One of two meshing rotors in a Roots vacuum pump, this one takes the motor's torque. Stations run from the housing's middle, plus toward the motor.

- Bore: 204 mm diameter, from −170 to +170. The other rotor turns 1:1 the opposite way, 135 away.
- Displacement: at least 11.4 litres a turn for the pair.
- Gear end: a 20.2 sleeve and a 12 thrower fill the space from the rotor's face to the fixed bearing at −202.
- Parts with a 45 bore sit out to −248 and +247.7, those with a 38 bore beyond.
- Gear from −248 to −288, its clamped stack ending at −298. Coupling hub from 345.7 to 395.7. Each has a 10 × 8 × 32 key.
- M12 × 35 end screws through 10 mm washers, 30 kN each.
- 2,890 rpm, 57 N·m peak.
- Rotor up to 140 °C, housing 80 °C.
- 400 a year.

Heat sets the fits. The rotor is fixed at the gear end and grows about 0.3 mm more than its housing, so it is 339.3 mm long: 0.2 mm of gap at the gears and 0.5 at the free end. The tips reach 101.72 mm, leaving 0.28 cold, and the waist is the curve that the other rotor's round lobe rolls out, with 0.42 mm between them.

Lobes and shaft are one ductile iron casting, so no joint can slip or go out of balance. Two 50 mm holes through the lobes save about 9.5 kg. The lobes are then profiled, and the seats ground to 45.01 mm for pressed bearings and 37.98 mm for sliding parts, with reliefs at the shoulders.

Keyways 5 mm deep leave a 28 mm core, with the end screw's 12 mm thread inside it. Alone it would carry 57 N·m at 14 MPa. Each end stops short of its washer, so that the screw clamps the stack and not the shaft.

The part in build123d (millimetres):

```python
"""Driving rotor."""

from functools import cache
from math import cos, pi, radians, sin
from build123d import *

CENTRES = 135
ROTOR_X = CENTRES / 2
HOUSING_HALF = 170
PLATE_T = 21
COVER_AT = HOUSING_HALF + PLATE_T   # "_AT": along the shafts, from the middle of the housing
BORE_R = 102
LANTERN_L = 311
MOTOR_AT = COVER_AT + LANTERN_L
LOBE_GAP, TIP_GAP = 0.42, 0.28
ROLLING_TIP_R = BORE_R - TIP_GAP + LOBE_GAP / 2   # of lobes that would touch
LOBE_X = (ROLLING_TIP_R ** 2 - ROTOR_X ** 2) / (2 * (ROLLING_TIP_R - ROTOR_X * cos(pi / 4)))
END_GAP_GEAR, END_GAP_DRIVE = 0.2, 0.5
LOBE_CORE_D, LOBE_CORE_X = 50, 61
JOURNAL_D, JOURNAL_AT, STUB_D = 45, 245, 38
GROUND_JOURNAL_D = JOURNAL_D + 0.01   # the middle of k6: the bearings are pressed on
GROUND_STUB_D = STUB_D - 0.02         # within g6: gears, wear sleeve and hub slide on
RELIEF, RELIEF_W, RELIEF_R = 0.3, 3, 0.8   # grinding reliefs after DIN 509 E
SHAFT_THREAD_L, CENTRE_HOLE_D = 28, 15
LOBE_ZS = (END_GAP_GEAR - HOUSING_HALF, HOUSING_HALF - END_GAP_DRIVE)
KEY_W = 10
KEY_H = 8
KEY_DEPTH = 5
KEY_L = 32
SHOULDER_D = 54
GEAR_AT = 248
GEAR_W = 32
GEAR_HUB = 8
GEAR_END_AT = GEAR_AT + GEAR_W + GEAR_HUB
DISC_T = 2
DISC_COLLAR_L = 8
DRAW = 1.5
HUB_L = 50
HUB_GAP = 26
MOTOR_SHAFT_L = 80
MOTOR_HUB_AT = MOTOR_AT - MOTOR_SHAFT_L
PUMP_HUB_AT = MOTOR_HUB_AT - HUB_GAP - HUB_L
GEAR_KEY_AT = (GEAR_AT + GEAR_END_AT) / 2
HUB_KEY_AT = PUMP_HUB_AT + HUB_L / 2
DRIVING_ENDS = (DRAW - GEAR_END_AT - DISC_T - DISC_COLLAR_L, PUMP_HUB_AT + HUB_L - DRAW)   # it runs on through the splash disc
DRIVING_KEYS = [-GEAR_KEY_AT, HUB_KEY_AT]
PITCH = {3: 0.5, 5: 0.8, 6: 1, 8: 1.25, 12: 1.75, 16: 2}
TAP_DRILL = {5: 4.2, 6: 5, 8: 6.8, 12: 10.2, 16: 14}
DOWN = (Align.CENTER, Align.CENTER, Align.MAX)


def at(z):
    return Pos(0, 0, z)


def polar(r, angle, x=0):
    return x + r * cos(radians(angle)), r * sin(radians(angle))


FLIP = Rot(180, 0, 0)


def outline(points, plane=Plane.XY, r=0):
    """A closed outline on a plane, its corners rounded by r."""
    area = sum(a[0] * b[1] - a[1] * b[0] for a, b in zip(points, [*points[1:], points[0]]))
    with BuildSketch(plane) as sketch:
        Polygon(*(points if area > 0 else points[::-1]), align=None)
        if r:
            fillet(sketch.vertices(), r)
    return sketch.sketch


def section(points):
    """Half the section of a round piece, as (radius, z)."""
    return outline(points, Plane.XZ)


def key_seat(z, length):
    """A key's outline on the floor of its keyway, which faces +x."""
    with BuildSketch(Plane.YZ.offset(STUB_D / 2 - KEY_DEPTH)) as sketch:
        with Locations((0, z)):
            SlotOverall(length, KEY_W, rotation=90)
    return sketch.sketch


@cache
def drilled(d, depth):
    """A blind hole with the drill's point, down from z = 0."""
    with BuildPart() as hole:
        revolve(section([(0, 0), (d / 2, 0), (d / 2, -depth), (0, -depth - 0.3 * d)]), Axis.Z)
    return hole.part


@cache
def tapped(d, depth):
    """A blind tapped hole, drilled three pitches deeper than its thread."""
    with BuildPart() as hole:
        add(drilled(TAP_DRILL[d], depth + 3 * PITCH[d]))
        Cylinder(d / 2, depth, align=DOWN)
    return hole.part


@cache
def lobe_profile(gap=LOBE_GAP):
    """Two circular lobes, and between them the waist that the other rotor's lobe rolls out."""
    waist = []
    for turn in range(-45, 46, 3):
        other = Vector(polar(CENTRES, 90 + turn)) - Vector(polar(LOBE_X, 90 + 2 * turn))
        waist.append(other + (Vector(polar(ROTOR_X, 90 + turn)) - other).normalized() * (ROLLING_TIP_R - LOBE_X + gap / 2))
    with BuildSketch() as sketch:
        with BuildLine():
            for side in (1, -1):
                Spline(*(p * side for p in waist))
                ThreePointArc(waist[-1] * side, (-side * (ROLLING_TIP_R - gap / 2), 0), waist[0] * -side)
        make_face()
    return sketch.sketch


def shaft_end(shoulder, end):
    """Half the section of a shaft from the rotor's middle outward: the core, the journal and, if it is long enough, the stub."""
    def seat(d, start, stop):
        r = d / 2
        return [(r - RELIEF, start), (r - RELIEF, start + RELIEF_W - 1), (r, start + RELIEF_W), (r, stop - 1), (r - 1, stop)]
    stub = seat(GROUND_STUB_D, JOURNAL_AT, end) if end > JOURNAL_AT else []
    with BuildSketch() as half:
        add(outline([(0, 0), (SHOULDER_D / 2, 0), (SHOULDER_D / 2, shoulder), *seat(GROUND_JOURNAL_D, shoulder, min(end, JOURNAL_AT)), *stub, (0, end)]))
        roots = [(GROUND_JOURNAL_D / 2 - RELIEF, shoulder), *stub[:1]]
        fillet([half.vertices().sort_by_distance(root)[0] for root in roots], RELIEF_R)
    return Plane.XZ * half.sketch


def rotor(back, front, keys=()):
    """A rotor cast with its shaft; +z points to the motor."""
    with BuildPart() as part:
        extrude(at(LOBE_ZS[0]) * lobe_profile(), LOBE_ZS[1] - LOBE_ZS[0], dir=(0, 0, 1))
        with GridLocations(2 * LOBE_CORE_X, 0, 2, 1):
            Cylinder(LOBE_CORE_D / 2, 2 * HOUSING_HALF, mode=Mode.SUBTRACT)
        revolve(shaft_end(LOBE_ZS[1], front), Axis.Z)
        revolve(FLIP * shaft_end(-LOBE_ZS[0], -back), Axis.Z)
        for z in keys:
            extrude(key_seat(z, KEY_L), KEY_H, mode=Mode.SUBTRACT)
        with Locations(at(front), at(back) * FLIP):    # threaded centre holes
            add(tapped(12, SHAFT_THREAD_L), mode=Mode.SUBTRACT)
            Cone(0, CENTRE_HOLE_D / 2, CENTRE_HOLE_D / 2, align=DOWN, mode=Mode.SUBTRACT)
    return part.part


result = rotor(*DRIVING_ENDS, DRIVING_KEYS)
```
